The hydraulic power pack of our stacker truck needs something to stand on, in the corner between the bulkhead and the near side panel. Both are welded steel.

Measure u forward from the bulkhead and v inward from the panel. The pack's axis is at u = 109, v = 129. It stands on four rubber mounts with M8 studs, at ±80 in u and ±42 in v from that axis. Its oil tank, 116 mm in diameter, hangs below the mounts and must go in from above. With oil the pack weighs about 18 kg. Four signal cables run down the panel at u = 123, v = 31, through a grommet that needs a 30 mm hole.

Stay within u = 240 and v = 215; beyond that are the nose cover and the drive. The truck works indoors on rough concrete. We build 300 a year.

Two walls meet here, so a flat plate welded along both edges is enough, with no legs or folds. It is laser-cut from 8 mm S235. The pack's 18 kg weigh only about 180 N, and stress is low.

The tank passes through a 122 mm hole, 3 mm clear all round, so the pack drops in complete from above. Four 9 mm holes take the mounts' studs, with nuts below. At least 20 mm of steel remains between them and the tank's hole.

The plate reaches 209 mm from the bulkhead and 199 from the panel. Its inner edge leaves 9 mm of steel beside the tank's hole, which is the narrowest place. The front corner at the panel is cut off at a slant, since nothing stands there. The grommet's 30 mm hole keeps 16 mm from the panel, clear of the weld.

The model, in FreeCAD:

```python
"""Pump shelf. x = u + 166 and y = v - 401, so the bulkhead's face is x = 166 and the panel's is y = -401; z = 0 is the plate's underside."""

import FreeCAD as App
import Part
from FreeCAD import Vector

UP = Vector(0, 0, 1)
SIDES = (-1, 1)  # near, far
CLEAR = {3: 3.4, 4: 4.5, 5: 5.5, 6: 6.6, 8: 9, 10: 11, 12: 13.5, 16: 16.3, 20: 21, 22: 22.3}  # holes that threads pass through
RAIL_D = 100
OUTER_X = 110
BODY_Y = 405
SHEET = 4
INSIDE_Y = BODY_Y - SHEET
WALL_X, BULKHEAD_T = OUTER_X + RAIL_D / 2, 6
BAY_X = WALL_X + BULKHEAD_T
PUMP_AT = (275, -272)
SHELF_T = 8
PUMP_MOUNTS = [(a * 80, b * 42) for a in SIDES for b in SIDES]
RISER_GROMMET, RISER_AT = (30, 24), (289, -370)


def shifted(spots, by):
    return [(u + by[0], v + by[1]) for u, v in spots]


def holes(d, spots):
    return [Part.makeCylinder(d / 2, SHELF_T + 2, Vector(u, v, -1)) for u, v in spots]


def plate(points, t):
    """A plate t thick through (x, y) or (x, y, corner radius)."""
    spots = [Vector(p[0], p[1], 0) for p in points]
    solid = Part.Face(Part.makePolygon(spots + spots[:1])).extrude(UP * t)
    for spot, point in zip(spots, points):
        if len(point) > 2 and point[2]:
            middle = spot + UP * (t / 2)
            corner = [e for e in solid.Edges if e.CenterOfMass.distanceToPoint(middle) < 0.001]
            solid = solid.makeFillet(point[2], corner)
    return solid


x, y = PUMP_AT
shelf = plate([(BAY_X, -INSIDE_Y), (x + 50, -INSIDE_Y), (x + 100, y - 62, 10), (x + 100, y + 62, 10), (x + 75, y + 70, 10), (BAY_X, y + 70)], SHELF_T)
shelf = shelf.cut(
    holes(122, [PUMP_AT])
    + holes(CLEAR[8], shifted(PUMP_MOUNTS, PUMP_AT))
    + holes(RISER_GROMMET[0], [RISER_AT])
)

result = shelf
Part.show(result)
```
